This piece carries a servo motor of about 16 kg on the machine and holds the output bearing. Measure everything back from the flange face.

- Machine side: 142 mm square, pilot 130 j6 x 3.5 mm, four M10 screws on a 165 mm circle with 18 mm washers behind. A hub may sit on the shaft's shoulder, level with the face, and must run free.
- Motor body: joint face at 17 mm, bore 131 H7 and 9.5 deep with a lead-in that narrows from 133 mm over the first 2.8 mm, M5 threads at (±64.5, ±36) and (±36, ±64.5), a 3 mm dowel at (27, −66) standing 4 mm proud.
- Bearing: 62 mm outside, from 13.4 to 29.4 mm. Its outer ring must slide but not creep round. Springs 61 mm across push it back with 320 N and need 2.4 mm in front of it.
- The shaft is 30 mm there. A later version adds a 42 x 7 mm oil seal ahead of the springs.
- Coil ends begin at 34 mm.

Loads: 1,150 N across the bearing, 69 Nm. IP64. 5,000 a year.

The 11.5 mm mounting ears are thick for a pressure die and would trap pores, so I choose A356, gravity die cast and heat treated. Pilot, spigot and bearing seat are then turned.

Eight notches, 6.5 mm deep, sink the 5 mm heads of the M5 screws 1.5 mm below the flange face. The ears' backs are milled flat for the washers.

A 4 mm web joins the bearing hub to the spigot. Eight ribs, 3.5 mm thick at the foot and 15 mm high, stiffen it against the 1,150 N. The face is dished 2 mm inside the pilot, so a hub on the shaft's shoulder runs free.

The bearing bore has a 65.4 mm groove at the middle of the ring. A 2 mm O-ring there is squeezed by 0.3 mm; it seals the sliding ring and keeps it from turning. A 2 mm lip separates the springs from the empty oil-seal seat. A second O-ring groove in the 130.96 mm spigot seals the body joint.

CAD program (build123d, mm):

```python
"""Front shield. Cast flange with the floating bearing's seat. Origin: the middle of the flange face; z points to the machine, so depths behind the face are negative."""

from math import acos, cos, radians, sin, tan
from build123d import *

SIDE = 142
FLAT = 83  # each side, between two corner channels
CHANNEL_LEAN = 10
CHANNEL_R = 26
SHIELD_LEN = 17
TIE_X, TIE_Y = 64.5, 36  # the M5 screws that hold the shields
LEAD_IN = 0.5
EDGE_BREAK = 0.3  # on the cut edges of front shield and housing
DRAFT, CORE_DRAFT = 1.2, 2  # castings, outside and inside
CLEAR = {3: 3.4, 5: 5.5}
PILOT_D, PILOT_H = 130, 3.5
MOUNT_PCD, MOUNT_D = 165, 12
EAR_T, EAR_R = 11.5, 10
NOTCH_W, NOTCH_DEPTH = 13, 6.5
NOTCH_DRAFT = 3  # the die's halves shut on each other where a notch opens to the side
DISH_D, DISH_DEPTH = 114, 2  # a hub on the shaft's shoulder clears the dish by its depth
SEAL_SEAT, LIP_T, LIP_GAP = (42, 7), 2, 0.3  # takes the oil seal DIN 3760 30 x 42 x 7 of the IP65 version, empty here
REGISTER_D, SPIGOT_PLAY, SPIGOT_LEN, SPIGOT_BORE = 131, 0.04, 9, 123
BODY_RING_D = 128
RING_GROOVE_AT, RING_GROOVE_W = 3.3, 2.7
FRONT_DOWEL = (27, -66)
DOWEL_HOLE = 3.1
DOWEL_ROOM = 5
WEB, RIB_T, RIBS, CAST_R, ROOT_R = 4, 3.5, 8, 2, 1.5
FRONT_BEARING = (30, 62, 16)
SPRING_ROOM = 2.4
SEAT_GROOVE_D = 65.4
HUB_WALL = 4.5
FRONT_HUB_END = 31
FRONT_RIB_END = 21
Z_WEB = -DISH_DEPTH - WEB
Z_SEAL = -DISH_DEPTH - SEAL_SEAT[1]
Z_SPRING = Z_SEAL - LIP_T
Z_FRONT_BEARING = Z_SPRING - SPRING_ROOM - FRONT_BEARING[2]
Z_SEAT_RING = Z_FRONT_BEARING + FRONT_BEARING[2] / 2
DOWN = (0, 0, -1)
FLIP = Rot(180, 0, 0)
CORNERS = [(1, 1), (-1, 1), (-1, -1), (1, -1)]


def slope(length, angle):
    return length * tan(radians(angle))


def turned(x, y, angle):
    a = radians(angle)
    return x * cos(a) - y * sin(a), x * sin(a) + y * cos(a)


REAR_TIES = [(i * TIE_X, j * TIE_Y) for i, j in CORNERS]
FRONT_TIES = REAR_TIES + [(i * TIE_Y, j * TIE_X) for i, j in CORNERS]
MOUNT_HOLES = [turned(MOUNT_PCD / 2, 0, 45 + 90 * k) for k in range(4)]


def bend(before, corner, after, r):
    """Where an arc of radius r that rounds the corner begins and ends, and the way it heads there."""
    come, go = (corner - before).normalized(), (after - corner).normalized()
    reach = r * tan(acos(come.dot(go)) / 2) if r else 0
    return (corner - come * reach, come), (corner + go * reach, go)


def stations(corners):
    """Points and headings along a line through corners (point, radius): its ends, and both ends of each bend."""
    points = [point for point, _ in corners]
    bends = [end for k in range(1, len(points) - 1) for end in bend(*points[k - 1:k + 2], corners[k][1])]
    return [(points[0], (points[1] - points[0]).normalized()), *bends, (points[-1], (points[-1] - points[-2]).normalized())]


def line_through(marks):
    """Straights and tangent arcs in turn, from station to station."""
    steps = [(k, a, way, b) for k, ((a, way), (b, _)) in enumerate(zip(marks, marks[1:])) if (b - a).length > 1e-6]
    return Wire([Edge.make_tangent_arc(a, way, b) if k % 2 else Edge.make_line(a, b) for k, a, way, b in steps])


def shape(corners, plane=Plane.XY):
    """A polygon through corners (x, y) or (x, y, radius)."""
    loop = [(Vector(c[0], c[1]), c[2] if len(c) > 2 else 0) for c in corners]
    marks = stations([loop[-1], *loop, loop[0]])[1:-1]
    face = Face(line_through([marks[-1], *marks]))
    return plane * (face if face.normal_at().Z > 0 else -face)


def lathe(corners):
    """Half a section (r, z), to revolve about z."""
    return shape(corners, Plane.XZ)


def drilled(d, depth):
    """Half the section of a blind, chamfered hole that goes down from z = 0."""
    return [(0, 0), (d / 2 + 0.3, 0), (d / 2, -0.3), (d / 2, -depth), (0, -depth - slope(d / 2, 31))]


def solid_of(corners):
    """What half a section (r, z) sweeps about z."""
    with BuildPart() as p:
        revolve(lathe(corners), Axis.Z)
    return p.part


def channels(inset=0):
    """The four corner channels, which leave room for the mounting screws and their key."""
    lean, far = radians(CHANNEL_LEAN), SIDE / 2 + 5
    root = (FLAT / 2 + SIDE / 2 * tan(lean)) / (1 + tan(lean)) - inset / (cos(lean) + sin(lean))
    mouth = root - (far - root) * tan(lean)
    one = shape([(root, root, CHANNEL_R + inset), (far, mouth), (far, far), (mouth, far)])
    return [one.rotate(Axis.Z, 90 * k) for k in range(4)]


def spigot(face, way):
    """The outside of a shield's spigot with its O-ring groove, from the joint face to the tip."""
    r, groove = (REGISTER_D - SPIGOT_PLAY) / 2, BODY_RING_D / 2
    steps = [(r, 0), (r, RING_GROOVE_AT), (groove, RING_GROOVE_AT), (groove, RING_GROOVE_AT + RING_GROOVE_W),
             (r, RING_GROOVE_AT + RING_GROOVE_W), (r, SPIGOT_LEN - LEAD_IN), (r - LEAD_IN, SPIGOT_LEN)]
    return [(radius, face + way * z) for radius, z in steps]


def ribs(hub_r, z, angles):
    """The feet of radial ribs from a bearing hub out to the spigot."""
    inner, outer = hub_r - 1, SPIGOT_BORE / 2 + 1.5
    with BuildSketch(Plane.XY.offset(z)) as sk:
        with Locations([Rot(0, 0, a) * Pos((inner + outer) / 2, 0) for a in angles]):
            Rectangle(outer - inner, RIB_T)
    return sk.sketch


def pocket(faces, depth, way, draft):
    """Cutters for cast recesses: they widen from their floors, whose edges are rounded."""
    with BuildPart() as p:
        extrude(faces, depth, dir=(0, 0, way), taper=-draft)
        fillet(p.edges().group_by(Axis.Z)[0 if way > 0 else -1], ROOT_R)
    return p.part


def notches(grow=0):
    """The eight notches that sink the front screws below the flange face, as wide as their floors."""
    with BuildSketch() as sk:
        with PolarLocations(0, 4):
            with Locations((TIE_X + NOTCH_W / 2, TIE_Y), (TIE_X + NOTCH_W / 2, -TIE_Y)):
                SlotCenterToCenter(NOTCH_W, NOTCH_W + 2 * grow)
    return sk.sketch


def notch_cuts():
    return pocket(Pos(0, 0, -NOTCH_DEPTH) * notches(), NOTCH_DEPTH + 2, 1, NOTCH_DRAFT)


def flange_blank(length):
    with BuildPart() as p:
        with BuildSketch():
            RectangleRounded(SIDE, SIDE, EAR_R)
        extrude(amount=-length, taper=DRAFT)
    return p.part


def front_shield_body():
    """The front shield before its holes are drilled and its edges broken."""
    seat, lip, hub = FRONT_BEARING[1] / 2, FRONT_BEARING[0] / 2 + LIP_GAP, FRONT_BEARING[1] / 2 + HUB_WALL
    seal, groove, tip = SEAL_SEAT[0] / 2, SEAT_GROOVE_D / 2, -SHIELD_LEN - SPIGOT_LEN
    groove_from, groove_to = Z_SEAT_RING - RING_GROOVE_W / 2, Z_SEAT_RING + RING_GROOVE_W / 2
    wall_foot = SPIGOT_BORE / 2 - slope(Z_WEB - tip, CORE_DRAFT)
    hub_foot = hub + slope(FRONT_HUB_END + Z_WEB, CORE_DRAFT)
    with BuildPart() as p:
        add(flange_blank(SHIELD_LEN))
        extrude([Pos(0, 0, -EAR_T) * channel for channel in channels()], SHIELD_LEN, dir=DOWN, mode=Mode.SUBTRACT)
        Hole(BODY_RING_D / 2 - 1)
        revolve(lathe([
            (lip, Z_SEAL), (seal, Z_SEAL), (seal, -DISH_DEPTH - LEAD_IN), (seal + LEAD_IN, -DISH_DEPTH),
            (DISH_D / 2 - 1, -DISH_DEPTH, CAST_R), (DISH_D / 2, PILOT_H),
            (PILOT_D / 2 - LEAD_IN, PILOT_H), (PILOT_D / 2, PILOT_H - LEAD_IN), (PILOT_D / 2, -1),
            *spigot(-SHIELD_LEN, -1), (SPIGOT_BORE / 2, tip), (wall_foot, Z_WEB, CAST_R),
            (hub_foot, Z_WEB, CAST_R), (hub, -FRONT_HUB_END), (seat + LEAD_IN, -FRONT_HUB_END), (seat, LEAD_IN - FRONT_HUB_END),
            (seat, groove_from), (groove, groove_from), (groove, groove_to), (seat, groove_to), (seat, Z_SPRING), (lip, Z_SPRING)]), Axis.Z)
        extrude(ribs(hub, Z_WEB, [360 / RIBS * (k + 0.5) for k in range(RIBS)]), FRONT_RIB_END + Z_WEB, dir=DOWN, taper=CORE_DRAFT)
        fillet(p.edges(Select.NEW), ROOT_R)
        add(notch_cuts(), mode=Mode.SUBTRACT)
    return p.part


def rims(part, z):
    """The outer edges of the faces that lie at z."""
    return [edge for face in part.faces().filter_by(Plane.XY).filter_by_position(Axis.Z, z - 0.01, z + 0.01) for edge in face.outer_wire().edges()]


with BuildPart() as p:
    add(front_shield_body())
    ears = [edge for edge in rims(p.part, -EAR_T) if edge.distance_to((0, 0, -EAR_T)) > SIDE / 2 + EAR_R]
    chamfer([*rims(p.part, 0), *ears, *rims(p.part, -SHIELD_LEN)], EDGE_BREAK)
    with Locations([Pos(x, y) * face for x, y in MOUNT_HOLES for face in (Location(), Pos(0, 0, -EAR_T) * FLIP)]):
        CounterSinkHole(MOUNT_D / 2, MOUNT_D / 2 + EDGE_BREAK, EAR_T, 90)
    with Locations(FRONT_TIES):
        Hole(CLEAR[5] / 2, SHIELD_LEN)
    with Locations(Pos(*FRONT_DOWEL, -SHIELD_LEN) * FLIP):
        add(solid_of(drilled(DOWEL_HOLE, DOWEL_ROOM)), mode=Mode.SUBTRACT)

result = p.part
```
